A tote is lowered, not always straight, onto a robot's cradle. Two of these guides at the rear steer it into place and keep it there while driving.

Datum: the cradle's middle, and the underside of its 3 mm aluminium sheet.
- The sheet ends 277 to the rear. Folded flanges hang from both its sides, with inner faces at ±106. Each guide is centred at ±89 and screwed on from above with M4.
- The tote's base ends at 285 and sits 6 above the datum; leave 4 mm of play.
- It may arrive up to 10 mm too far back.
- Worst case: a full tote of 52 kg lands on both guides. Take 250 N rearward on each, at its top.
- The thin sheet must not be torn or creased.
- 2,000 a year; renters treat it roughly.

The sheet is the weak partner here, so the foot matters as much as the finger. I cut the guide from 5 mm S355, 26 wide, and fold it into an L with a foot that reaches 68 forward under the sheet.

A push at the top, about 60 mm above the foot, makes 15 Nm. The foot's front end then bears on the sheet, and the two rear screws, 57 mm behind it, share 265 N. With a foot that ended 17 mm ahead of those screws they would share nearly 900. In the finger's bend the stress is 15,100 / 108 = 140 MPa. It is highest across the two rear threads, which take the same moment and leave 18 of the foot's 26 mm: 15,100 / 75 = 200 MPa, against a yield strength of 355.

The upright face stands at 289, which gives the 4 mm of play. It rises straight to 31 above the datum and then flares outward by 25 degrees to 58, which catches a tote about 11 mm beyond the face.

Three M4 threads are tapped in the foot, so no nuts are needed. The corners are rounded and the guide is powder-coated.

The model, in build123d:

```python
"""Rear guide. Its long foot lies under the cradle's sheet, beside a flange.

The origin lies on the upright face, midway across the guide, 289 to the rear of the cradle's middle and 10 above the sheet's underside.
x runs across the robot, y points up and z to the rear. CRADLE_Z, FINGER_KNEE and FINGER_TOP are heights above the floor.
"""

from math import cos, radians, tan
from build123d import *

X, Y, Z = Vector(1, 0, 0), Vector(0, 1, 0), Vector(0, 0, 1)
BOTH = (-1, 1)  # left and right in y, front and rear in x
LOW = (Align.CENTER, Align.CENTER, Align.MIN)
PITCH = {3: 0.5, 4: 0.7, 5: 0.8, 6: 1.0, 8: 1.25, 12: 1.75}


def pair(x, y):
    return [(x, s * y) for s in BOTH]


CRADLE_Z = 420
CRADLE_T = 3
CRADLE_Z0 = CRADLE_Z - CRADLE_T
TOTE_BASE = (570, 370)
TOTE_PLAY = 4
SEAT_X = TOTE_BASE[0] / 2 + TOTE_PLAY
FINGER_W = 26
FINGER_T = 5
FINGER_TOP = 475
FINGER_KNEE = 448
FINGER_FLARE = 25
REAR_GUIDE_R = 10
REAR_GUIDE_FOOT = 70
REAR_GUIDE_SCREWS = [(218, 0), *pair(266, 7)]


def facing(at, z, x=None):
    """The place of a piece whose own z points along z."""
    z = Vector(z)
    return Location(Plane(origin=at, z_dir=z, x_dir=x or (X if abs(z.X) < 1e-6 else Z.cross(z))))


def hole(at, along, d, depth, through=True, **more):
    return dict(at=Vector(at), along=Vector(along), d=d, depth=depth, through=through, **more)


def tapped(at, along, size, depth, through=False):
    """A blind hole is drilled four pitches deeper than its thread."""
    return hole(at, along, round(size - PITCH[size] + 0.01, 1), depth if through else depth + 4 * PITCH[size], through, tap=size, thread=depth)


def turned(points):
    """The solid that (radius, z) points sweep about z."""
    with BuildPart() as part:
        with BuildSketch(Plane.XZ):
            Polygon(*points, align=None)
        revolve(axis=Axis.Z)
    return part.part


def drill(holes):
    """Cuts the holes into the part that is being built."""
    cutters = []
    for h in holes:
        r = h["d"] / 2
        mouth = h.get("tap", h["d"]) / 2
        side = [(h["sink"] / 2, 0), (mouth, h["sink"] / 2 - mouth)] if "sink" in h else [(mouth, 0)]
        if "counterbore" in h:
            d, depth = h["counterbore"]
            side = [(d / 2, 0), (d / 2, depth), (r, depth)]
        if h["through"]:
            side += [(mouth, h["depth"]), (0, h["depth"])]
        else:
            side += [(mouth, h["thread"]), (r, h["thread"])] if "tap" in h else []
            side += [(r, h["depth"]), (0, h["depth"] + r / tan(radians(59)))]
        cutters.append(facing(h["at"], h["along"]) * turned([(0, 0), *side]))
    add(cutters, mode=Mode.SUBTRACT)


def block(x, y, z0, z1, at=(0, 0), mode=Mode.ADD):
    with Locations((*at, z0)):
        Box(x, y, z1 - z0, align=LOW, mode=mode)


FINGER_TIP = round((FINGER_TOP - FINGER_KNEE) / cos(radians(FINGER_FLARE)) - FINGER_T)


def flared_finger(straight):
    """It lies on z = 0, runs along y, and flares toward +z."""
    knee = Axis((0, straight, 2 * FINGER_T), X)
    with BuildPart() as finger:
        block(FINGER_W, straight, 0, FINGER_T, (0, straight / 2))
        revolve(finger.faces().sort_by(Axis.Y)[-1], knee, FINGER_FLARE)
        with BuildSketch(Plane(Pos(knee.position) * Rot(FINGER_FLARE, 0, 0) * Pos(0, 0, -2 * FINGER_T))) as tip:
            Rectangle(FINGER_W, FINGER_TIP, align=(Align.CENTER, Align.MIN))
            fillet(tip.vertices().group_by(Axis.Y)[-1], 9)
        extrude(amount=FINGER_T)
    return finger.part


REAR_GUIDE_Z = CRADLE_Z0 + REAR_GUIDE_R
REAR_GUIDE_STRAIGHT = FINGER_KNEE - REAR_GUIDE_Z
REAR_GUIDE_HOLES = [tapped((y, -REAR_GUIDE_R, x - SEAT_X), -Y, 4, FINGER_T, True) for x, y in REAR_GUIDE_SCREWS]

with BuildPart() as guide:
    add(flared_finger(REAR_GUIDE_STRAIGHT))
    revolve(guide.faces().sort_by(Axis.Y)[0], Axis((0, 0, -REAR_GUIDE_R), X), 90)
    extrude(guide.faces().sort_by(Axis.Z)[0], REAR_GUIDE_FOOT, dir=-Z)
    fillet(guide.edges().filter_by(Axis.Y).group_by(Axis.Z)[0], 4)
    drill(REAR_GUIDE_HOLES)

result = guide.part
```
